Four of these per gauge, 6,000 a year, carry the rings that close the near end of a grid cage.

The datum is the lower edge of the cage's band, which has a 19.2 mm bore and is 4.5 mm high. Two rings of 0.2 mm wire, 6.3 and 11.8 mm in mean diameter, must lie centred at a height of about 7.8 mm. The cage's winding begins at 9.1 mm. Below, an earthed can 13 mm across ends at 3 mm. A collector wire runs along the axis at 0 V while the cage stands at up to 500 V, so leave at least 1 mm to both.

The cage reaches about 1,000 °C during cleaning, in ultra-high vacuum. Joints are resistance welds and must not turn brittle.

An L of round wire reaches everything: a leg up the inside of the band and an arm toward the axis. I use 0.5 mm tantalum, which bears 1,000 °C and stays ductile where it is welded.

The leg lies against the band's bore, with 3 mm of contact for its welds. The arm's middle is 7.5 mm above the datum, so rings laid on top come to the height asked and stay below the winding. Its underside clears the can by 4.25 mm.

The arm runs in to a radius of 2.35 mm. That is 0.8 mm past the small ring's middle, enough to weld on, and still 2.3 mm from the collector.

The single square bend has an inside radius of 0.5 mm, one wire, so a simple wire former makes it in one stroke.

CAD program (OpenSCAD, mm):

```openscad
// Spoke. Z runs up the cage's axis; Z = 0 is the arm's middle, 7.5 mm above the band's lower edge.

$fn = 96;

STAY_R = 9.4;
STAY_WIRE = 0.4;
BAND_R = STAY_R + STAY_WIRE / 2;
SPOKE_WIRE = 0.5;
SPOKE_BEND = 0.75;
SPOKE_LEG = 6;
SPOKE_L = 7;
SPOKE_R = BAND_R - SPOKE_WIRE / 2;
eps = 0.01;

module spoke() {
    // leg
    translate([SPOKE_R, 0, -SPOKE_LEG])
        cylinder(d = SPOKE_WIRE, h = SPOKE_LEG - SPOKE_BEND + eps);

    // bend
    translate([SPOKE_R - SPOKE_BEND, 0, -SPOKE_BEND])
        rotate([90, 0, 0])
            rotate_extrude(angle = 90)
                translate([SPOKE_BEND, 0])
                    circle(d = SPOKE_WIRE);

    // spoke, towards the axis
    translate([SPOKE_R - SPOKE_L, 0, 0])
        rotate([0, 90, 0])
            cylinder(d = SPOKE_WIRE, h = SPOKE_L - SPOKE_BEND + eps);
}

spoke();
```
